Every gripper we ship, 1,500 a year, needs a place for its type code and serial number that stays readable on the machine. It goes on the flat front face of an anodised aluminium housing, 33 mm wide and 38 mm high, with 0.4 mm chamfers at top and bottom and no holes. Grippers stand side by side, so it may add next to nothing to their depth; it has to live with -10 to 80 °C, oily air and the odd wipe with a cloth.

A self-adhesive film answers this with no holes and no machining in the housing. Polyester (PET) stands the oil and the 80 °C, and at 0.1 mm thick it hardly changes the gripper's depth.

The label is 13.5 mm wide and 31 mm high. On a 38 mm face that leaves about 3.5 mm above and below when centred, so its ends stay well away from the chamfers, where film starts to peel. The tall strip gives room for a code and a number running along it. Corners rounded to 2 mm don't catch a cloth as sharp ones would.

A steel-rule die cuts the outline in one stroke. It is a simple tool that a plain shape like this justifies even at this volume.

The model, in build123d:

```python
"""Label."""

from build123d import *

LABEL_W = 13.5
LABEL_H = 31
LABEL_T = 0.1
LABEL_R = 2

with BuildPart() as label:
    with BuildSketch():
        RectangleRounded(LABEL_W, LABEL_H, LABEL_R)
    extrude(amount=LABEL_T)

result = label.part
```
